The visible, mirror-bright piece: it takes water from a wall pipe to an outlet insert. Datum: tiles and inlet axis.

- Nipple: tip 30 to 35 mm out; Ø17.9 shank; neck rising at 15° from Ø13.5, 13.8 mm behind the tip, to a Ø16.9 head; O-ring of 2 mm cord on Ø13.8, its groove 1.8 to 4.5 mm behind the tip.
- Sleeve: Ø16.5, ends 9.5 mm past the tip, must not escape. It holds a strainer, Ø10.8, that ends 24.7 mm past the tip.
- Plate against turning: 90 × 27 mm, 6.5 high, centred.
- Foam frame: 116 × 57 mm, 7 wide, 6 thick, centred 3.5 mm below the axis, with a 24 mm gap at the bottom.
- Insert: seat 183.9 mm out, 5 mm up, stream leaning 9° outward; flange 72 × 16, plug 55.8 × 11.8, two M3 screws 65 apart; seal of 2 mm cord on a 52.8 × 8.8 root, 1.5 to 4.2 mm above the seat; over it a cap with side openings, its top 12 mm above the seat.

Loads at the nose: 200 N down, 50 mm off centre, 300 N outward; 4 bar blocked; 70 °C. Room: 230 × 135 × 70 mm. 20,000 a year.

A mirror finish, hot water and a clamped joint point to brass. I cast CC754S in a die round two sand cores, mill the flat faces and seats, then polish and plate with nickel and chrome.

One core forms a 16 mm wide waterway. The other leaves a dry hollow with 3 mm walls, so pressure acts on the wide top only over the waterway: a 16 mm strip, and a 57 × 20 mm head above the outlet. Two windows in the back carry the dry core.

The inlet bore is 17 mm, which squeezes the O-ring's cord to 1.6 mm, or 20%. It starts 24 mm deep; ahead of it an 18 mm guide fits the shank. The M6 locking hole sits 20.5 mm from the wall, so it ends before the sealing bore and still reaches the neck's cone. A shoulder at 45.5 mm stops the sleeve.

The plate's pocket is 96 × 27.3 mm and 7 mm deep: close in height, where it resists turning, and free in length. The foam's groove is 3.7 mm deep and 6.6 mm wide, so it grips the frame.

CAD program (CadQuery, mm):

```python
"""Body. The tiles are the plane y = 0, and the nose points to -y. The foot is at z = 0, and the inlet axis at z = 34."""

from math import cos, radians, sin, tan
import cadquery as cq

LENGTH, WIDTH, HEIGHT = 209, 120, 61
NOSE_H, SIDE_SLOPE = 19, 2.3
LEG_T, LEG_R = 8.5, 12
LEG_DRAFT = 1  # the leg's front leans, so that it leaves the die
CORNER_R, TOP_R, UNDER_R, FOOT_R = 2.5, 1, 1.5, 1
BELLY_SAG, CHIN_SAG, CHIN_Y = 17, 4.5, -197  # crown of the underside at the wall and behind the nose
WALL, BACK_WALL, CORE_R, CORNER_CORE_R = 3, 10, 2.5, 4
CHANNEL_W, DUCT_WALL, FLOOR_SLOPE = 16, 3.5, 8
DUCT_W = CHANNEL_W + 2 * DUCT_WALL
PLENUM_L, PLENUM_W, FLARE_R = 57, 20, 10  # the water slows down round the outlet's cap
PASSAGE_L, PASSAGE_H = 35, 11.5  # cored out over the inlet boss
WINDOW_X0, WINDOW_X1, WINDOW_TOP, WINDOW_H0, WINDOW_H1 = 14, 45, 11.5, 23, 15  # they carry the dry core, and drain the hollow
AXIS_Z = HEIGHT - 27
BORE_D = 17  # reamed for the O-ring 13 x 2
GUIDE_D, GUIDE_DEPTH, LEAD, LEAD_ANGLE = 18, 24, 0.5, 30  # wider, so that the O-ring clears the set screw's hole
LEAD_L = LEAD / tan(radians(LEAD_ANGLE))
MOUTH_LEAD = 1.5  # catches the sleeve as the body is pushed on
BORE_DEPTH, THROAT_D = 45.5, 14.5  # the shoulder between them keeps the sleeve from leaving the nipple
POCKET_L, POCKET_H, POCKET_DEPTH, POCKET_R, POCKET_LEAD = 96, 27.3, 7, 3.5, 0.5
GROOVE_DEPTH, GROOVE_GRIP, DRAIN_W = 3.7, 0.2, 10
SET_D = 6
SET_Y = -20.5
REACH, STREAM_ANGLE, SEAT_Z = 185, 9, 39
FLANGE_L = 72
FLANGE_W = 16
PORT_L, PORT_W, PORT_DEPTH = 56, 12, 5.5
PLAY = 0.2  # of mouldings in their seats, on the diameter
MOUTH_DROP = 7
SCREW_D = 3
SCREW_PITCH = 65
TAP_DEPTH, TAP_DRILL, DRILL_DEPTH = 6, 2.5, 8
STRAIGHT = PORT_L - PORT_W  # between the centres of the insert's round ends
SEAL_L = 116
SEAL_H = 57
SEAL_R = 9
SEAL_W = 7
INLET = cq.Plane(origin=(0, 0, AXIS_Z), xDir=(1, 0, 0), normal=(0, -1, 0))
OUTLET = cq.Plane(
    origin=(0, -REACH + MOUTH_DROP * sin(radians(STREAM_ANGLE)), SEAT_Z),
    xDir=(1, 0, 0),
    normal=(0, sin(radians(STREAM_ANGLE)), cos(radians(STREAM_ANGLE))),
)
PORT_RIM = OUTLET.toWorldCoords((0, 0, PORT_DEPTH))


def side_z(y):
    """Height of the lower edge of the body's side."""
    return HEIGHT - NOSE_H - (y + LENGTH) * tan(radians(SIDE_SLOPE))


def below_belly():
    """The room under the slab. Its roof is crowned across, and straight at the sides and the nose."""
    sections = []
    for x in (-WIDTH * 0.55, 0, WIDTH * 0.55):
        crown = 1 - (2 * x / WIDTH) ** 2
        root, nose = (0, side_z(0) - crown * BELLY_SAG), (-LENGTH, side_z(-LENGTH))
        chin = (CHIN_Y, side_z(CHIN_Y) - crown * CHIN_SAG)
        section = (
            cq.Workplane("YZ", origin=(x, 0, 0))
            .moveTo(*root)
            .bezier([root, chin, chin, nose])
            .lineTo(-LENGTH - 10, -10)
            .lineTo(0, -10)
            .close()
        )
        sections.append(section.val())
    return cq.Workplane(obj=cq.Solid.makeLoft(sections))


def outer_shape():
    """The solid slab and its leg, with the lower edges rounded."""
    lean = tan(radians(LEG_DRAFT))
    leg_front = cq.Plane(origin=(0, -LEG_T, 0), xDir=(1, 0, 0), normal=(0, -1, -lean))
    leg = cq.Workplane(leg_front).rect(2 * WIDTH, 2 * HEIGHT).extrude(-2 * LEG_T)
    room = below_belly().cut(leg).faces(">Y").edges(">Z").fillet(LEG_R)
    return (
        cq.Workplane("XY", origin=(0, -LENGTH, 0))
        .box(WIDTH, LENGTH, HEIGHT, centered=(True, False, False))
        .cut(room)
        .faces("<Y").edges("|Z").fillet(CORNER_R)
        .faces("<Y").edges("<Z").fillet(UNDER_R)
        .faces("<Z").edges("<Y").fillet(FOOT_R)
    )


def duct(start, width, head_l, head_w):
    """A channel from that depth behind the wall face, which flares into an oblong head over the outlet."""
    base = cq.Workplane("XY", origin=(0, PORT_RIM.y, 0))
    channel = base.box(width, -PORT_RIM.y - start, HEIGHT - WALL, centered=(True, False, False))
    return (
        base.slot2D(head_l, head_w)
        .extrude(HEIGHT - WALL)
        .union(channel)
        .edges("|Z")
        .filter(lambda e: abs(abs(e.Center().x) - width / 2) < 0.01 and e.Center().y < -LENGTH / 2)
        .fillet(FLARE_R)
    )


def floor_and_roof(room):
    return room.faces().filter(lambda face: abs(face.normalAt().z) > 0.5)


def waterway():
    """Its floor rises from the inlet to the port's rim. About 20 ml lie below the cap's openings; the rest runs out."""
    slope = radians(FLOOR_SLOPE)
    floor = cq.Plane(origin=PORT_RIM.toTuple(), xDir=(1, 0, 0), normal=(0, sin(slope), cos(slope)))
    way = (
        duct(BORE_DEPTH + DUCT_WALL, CHANNEL_W, PLENUM_L, PLENUM_W)
        .edges("|Z").edges(">Y").fillet(CORNER_CORE_R)
        .cut(cq.Workplane(floor).rect(2 * LENGTH, 2 * LENGTH).extrude(-HEIGHT))
    )
    return floor_and_roof(way).edges().fillet(CORE_R)


def hollow():
    """The dry room round the duct. It is open to the back through two windows in the bracket's pocket."""
    room = (
        cq.Workplane("XY", origin=(0, WALL - LENGTH, 0))
        .box(WIDTH - 2 * WALL, LENGTH - BACK_WALL - WALL, HEIGHT - WALL, centered=(True, False, False))
        .cut(duct(0, DUCT_W, FLANGE_L + 2 * DUCT_WALL, PLENUM_W + 2 * DUCT_WALL))
        .edges("|Z").edges("<Y or >Y").fillet(CORNER_CORE_R)
        .cut(below_belly().translate((0, 0, WALL)))
    )
    room = floor_and_roof(room).edges().fillet(CORE_R)
    # Passage over the inlet boss
    passage = (
        cq.Workplane("XY", origin=(0, -BORE_DEPTH, AXIS_Z + GUIDE_D / 2 + WALL))
        .box(2 * DUCT_W, PASSAGE_L, PASSAGE_H, centered=(True, False, False))
        .edges("|X").fillet(CORE_R)
    )
    window = (
        cq.Workplane(INLET)
        .workplane(offset=POCKET_DEPTH - 2)
        .polyline([(WINDOW_X0, WINDOW_TOP), (WINDOW_X0, WINDOW_TOP - WINDOW_H0),
                   (WINDOW_X1, WINDOW_TOP - WINDOW_H1), (WINDOW_X1, WINDOW_TOP)])
        .close()
        .extrude(BACK_WALL)
        .edges("|Y").fillet(CORE_R)
    )
    return room.union(passage).union(window).union(window.mirror("YZ"))


def rounded_rect(length, height, radius):
    return cq.Sketch().rect(length, height).vertices().fillet(radius)


def seal_frame(inset=0):
    outer, inner = (
        cq.Workplane("XZ", origin=(0, 0, HEIGHT / 2))
        .placeSketch(rounded_rect(SEAL_L - 2 * step, SEAL_H - 2 * step, SEAL_R - step))
        .extrude(GROOVE_DEPTH)
        for step in (inset, SEAL_W - inset)
    )
    return outer.cut(inner)


body = (
    outer_shape()
    .faces(">Z").edges("<Y").fillet(TOP_R)
    .cut(waterway())
    .cut(hollow())
)

# Groove for the wall seal, and the drain through its gap
drain = cq.Workplane("XZ").center(0, AXIS_Z / 2).rect(DRAIN_W, AXIS_Z).extrude(GROOVE_DEPTH)
body = body.cut(seal_frame(GROOVE_GRIP)).cut(drain)

# Pocket that keys the body on the bracket
pocket = cq.Workplane(INLET).placeSketch(rounded_rect(POCKET_L, POCKET_H, POCKET_R)).extrude(POCKET_DEPTH)
pocket_lead = (
    cq.Workplane(INLET)
    .placeSketch(rounded_rect(POCKET_L + 2 * POCKET_LEAD, POCKET_H + 2 * POCKET_LEAD, POCKET_R + POCKET_LEAD))
    .extrude(POCKET_LEAD, taper=45)
)
body = body.cut(pocket).cut(pocket_lead)

# Stepped inlet bore with its lead-ins, and the set screw's thread
bore = (
    cq.Workplane("XY", origin=(0, 0, AXIS_Z))
    .polyline([
        (0, 0),
        (GUIDE_D / 2 + MOUTH_LEAD, 0),
        (GUIDE_D / 2 + MOUTH_LEAD, -POCKET_DEPTH),
        (GUIDE_D / 2, -POCKET_DEPTH - MOUTH_LEAD),
        (GUIDE_D / 2, -GUIDE_DEPTH),
        (BORE_D / 2, -GUIDE_DEPTH - LEAD_L),
        (BORE_D / 2, -BORE_DEPTH),
        (THROAT_D / 2, -BORE_DEPTH),
        (THROAT_D / 2, -BORE_DEPTH - 2 * DUCT_WALL),
        (0, -BORE_DEPTH - 2 * DUCT_WALL),
    ])
    .close()
    .revolve(360, (0, 0, 0), (0, 1, 0))
)
set_hole = cq.Workplane("XY", origin=(0, SET_Y, 0)).circle(SET_D / 2).extrude(AXIS_Z)
body = body.cut(bore).cut(set_hole)

# Recess for the outlet's flange, and the port with its lead-in
recess = cq.Workplane(OUTLET).slot2D(FLANGE_L + 2 * PLAY, FLANGE_W + 2 * PLAY).extrude(-MOUTH_DROP)
port = cq.Workplane(OUTLET).slot2D(STRAIGHT + PORT_W, PORT_W).extrude(PORT_DEPTH + CORE_R)
port_lead = (
    cq.Workplane(OUTLET)
    .slot2D(STRAIGHT + PORT_W + 2 * LEAD, PORT_W + 2 * LEAD)
    .extrude(LEAD_L, taper=LEAD_ANGLE)
)
body = body.cut(recess).cut(port).cut(port_lead)

# Blind threads for the outlet screws
for d, depth in ((SCREW_D, TAP_DEPTH), (TAP_DRILL, DRILL_DEPTH)):
    body = body.cut(cq.Workplane(OUTLET).rarray(SCREW_PITCH, 1, 2, 1).circle(d / 2).extrude(depth))

result = body
```
